- Hand lever that locks a drone's folding arm in line. Datum: the joint's parting face, on the tube's axis.
- Pivot: a 6 mm pin, 12 mm inboard and 40.5 mm up. Catch: a 6 mm pin in the moving half, 16 mm outboard and 36 mm up.
- Both pins cross 12.4 mm slots whose floor is 28 mm up. The blocks round them are 26 mm wide and 48 mm high at most; the outer one ends at 31 mm.
- Pull on the catch: 290 N at rest, 860 N in a hard landing. It must not open the lever.
- Wear of 0.5 mm either way must be taken up.
- A flat safety spring is screwed to the lever's side at 82 and 90 mm, 44.5 mm up.
- Opened at least 60 degrees by a gloved hand, outdoors.
- 480 a year.

A pull that must not open the lever has to pass through its pivot. The hook's flank is therefore square to the line between the two pins. An M5 hole on that line takes a set screw, whose tip bears on the catch and takes up the wear.

The slot has to leave room for all of that wear. The lower corner of its inner side swings past the catch, whose near side lies 25.4 mm from the pivot, and 24.9 mm once wear brings it 0.5 mm nearer. In a slot 7.9 mm wide the corner would swing at 25.2 mm: the two would foul by 0.3 mm and the lever would not shut. The slot is therefore 8.5 mm wide, with the added width toward the pivot. Its corner swings at 24.7 mm, which leaves 0.2 mm clear.

The hook is 12 mm wide, to run in the slots. At 860 N its root bends with 860 × 6.8 = 5.8 N m on a section about 6 by 12 mm, some 80 MPa. That is low for 7075.

A 3 mm top plate, 26 mm wide, lies over the blocks and ends in a turned-up finger tail 132 mm from the pivot. A 6 mm web stiffens it and carries the spring's two M3 threads. All but the M5 hole shows from the side, so the lever is milled lying on its side from flat bar. The M5 hole is drilled and tapped from the tail's end, with a long drill that passes below the web.

CAD program (CadQuery, mm):

```python
"""Latch lever."""

import math
import cadquery as cq

LEAD_IN = 0.5
TOWER_W = 26
CORNER = 3.5  # inside corners that a 6 mm cutter leaves
LATCH_X = -12
LATCH_Z = 40.5
LATCH_R = 7
CATCH_X, CATCH_Z, DOWEL_D = 16, 36, 6
TOWER_TOP = 48
LEVER_W, LEVER_T, LEVER_BACK, LEVER_L, LEVER_UNDER = 12, 3, 6, 94, 41
LEVER_TAIL, LEVER_BOSS_X, LEVER_BOSS_Z, LEVER_BOSS_R = ((108, 38), (114, 38), (120, 41)), 94, 35, 4
LEVER_WEB = 6
HOOK_END, HOOK_LOW, HOOK_SLOT, HOOK_TAKE_UP, ADJUSTER_L = 26.5, 29, 8.5, 0.5, 8
SPRING_SCREWS = (82, 90)
SPRING_SCREW_Z = 44.5
Z = cq.Vector(0, 0, 1)


def polar(r, angle):
    return r * math.cos(math.radians(angle)), r * math.sin(math.radians(angle))


def side_view(width):
    """A workplane for side views, drawn as (x, z), whose extrusion by width is centred on y = 0."""
    return cq.Workplane("XZ", origin=(0, width / 2, 0))


def across(width, corners):
    """Extrudes a side view through corners (x, z), or (x, z, radius) where they are rounded."""
    points, ends = [cq.Vector(c[0], c[1]) for c in corners], []
    for k, (p, corner) in enumerate(zip(points, corners)):
        if len(corner) < 3 or not corner[2]:
            ends.append((p, None, p))
            continue
        a, b = (points[k - 1] - p).normalized(), (points[(k + 1) % len(points)] - p).normalized()
        half = math.acos(a.dot(b)) / 2
        run = corner[2] / math.tan(half)
        ends.append((p + a * run, p + (a + b).normalized() * (corner[2] / math.sin(half) - corner[2]), p + b * run))
    last = ends[0][2]
    view = side_view(width).moveTo(last.x, last.y)
    for start, middle, end in ends[1:] + ends[:1]:
        if (start - last).Length > 1e-6:
            view = view.lineTo(start.x, start.y)
        if middle is not None:
            view = view.threePointArc((middle.x, middle.y), (end.x, end.y))
        last = end
    return view.close().extrude(width)


def folded(path, t, r):
    """The section of a sheet of thickness t that is bent at the corners of its middle line, to an inside radius r."""
    points, sides = [cq.Vector(*p) for p in path], []
    ways = [(b - a).normalized() for a, b in zip(points, points[1:])]
    for side in (1, -1):
        row = []
        for k, p in enumerate(points):
            a, b = ways[max(k - 1, 0)], ways[min(k, len(ways) - 1)]
            out = (Z.cross(a) + Z.cross(b)) * (side * t / 2 / (1 + a.dot(b)))
            turn = a.cross(b).z * side
            row.append(((p + out).x, (p + out).y, 0 if abs(turn) < 1e-9 else r if turn > 0 else r + t))
        sides += row[::side]
    return sides


def lever_plate():
    """The lever's top plate with its finger tail, as (x, z)."""
    z = TOWER_TOP + LEVER_T / 2
    return folded([(LATCH_X - LEVER_BACK, z), (LEVER_L + 2, z), *[(x, h + LEVER_T / 2) for x, h in LEVER_TAIL]], LEVER_T, CORNER)


CATCH_TILT = math.degrees(math.atan2(CATCH_Z - LATCH_Z, CATCH_X - LATCH_X))
LATCH_LINE = (polar(1, CATCH_TILT)[0], 0, polar(1, CATCH_TILT)[1])


def lever_web():
    """The web from the hook to the boss under the bend where the finger tail begins, as (x, z)."""
    knee = cq.Vector(LEVER_L + 2, TOWER_TOP + LEVER_T / 2)
    slope = (cq.Vector(*LEVER_TAIL[0]) - cq.Vector(LEVER_L + 2, TOWER_TOP)).normalized()
    notch, end = (knee + slope * run + slope.cross(Z) * (LEVER_T / 2) for run in (9, 14))
    boss = [(LEVER_BOSS_X + s * LEVER_BOSS_R, LEVER_BOSS_Z, LEVER_BOSS_R) for s in (-1, 1)]
    return [(HOOK_END - 1, HOOK_LOW + 2), (HOOK_END, HOOK_LOW + 2), (HOOK_END, LEVER_UNDER, CORNER), (LEVER_BOSS_X - 2 * LEVER_BOSS_R, LEVER_UNDER, CORNER), *boss,
            (notch.x, notch.y, CORNER), (end.x, end.y), (knee.x, knee.y), (HOOK_END - 1, knee.y)]


r, flank = LATCH_R - LEAD_IN, DOWEL_D / 2 + HOOK_TAKE_UP
lever = across(LEVER_W, [(LATCH_X - LEVER_BACK, TOWER_TOP), (LATCH_X - LEVER_BACK, LATCH_Z - r, r - 1), (3, LATCH_Z - r, CORNER), (7, HOOK_LOW, 2), (HOOK_END, HOOK_LOW, 2),
                         (HOOK_END, TOWER_TOP, CORNER), (HOOK_END + 2 * CORNER, TOWER_TOP), (HOOK_END + 2 * CORNER, TOWER_TOP + 1), (LATCH_X, TOWER_TOP + 1)])
lever = lever.union(across(LEVER_WEB, lever_web())).union(across(TOWER_W, lever_plate()))

# The adjuster's tip is the hook's flank, square to the line from pivot to catch: the lever shuts at dead centre. The screw takes up 0.5 either way, and the slot's inner side still swings clear of a catch that has come 0.5 nearer to the pivot.
slot_low, slot_high = -20, HOOK_SLOT / 2 + 2.5
slot = (
    cq.Workplane(cq.Plane(origin=(CATCH_X, LEVER_W / 2, CATCH_Z), xDir=LATCH_LINE, normal=(0, -1, 0)))
    .moveTo(flank - HOOK_SLOT / 2, (slot_low + slot_high) / 2)
    .rect(HOOK_SLOT, slot_high - slot_low)
    .extrude(LEVER_W)
    .edges("|Y")
    .fillet(CORNER)
)
adjuster = cq.Workplane(cq.Plane(origin=(CATCH_X, 0, CATCH_Z), normal=LATCH_LINE)).circle(5 / 2).extrude(2 * ADJUSTER_L)
pivot = side_view(LEVER_W).moveTo(LATCH_X, LATCH_Z).circle((DOWEL_D + 0.03) / 2).extrude(LEVER_W)
screws = side_view(LEVER_WEB).pushPoints([(x, SPRING_SCREW_Z) for x in SPRING_SCREWS]).circle(3 / 2).extrude(LEVER_WEB)

result = lever.cut(slot).cut(adjuster).cut(pivot).cut(screws)
```
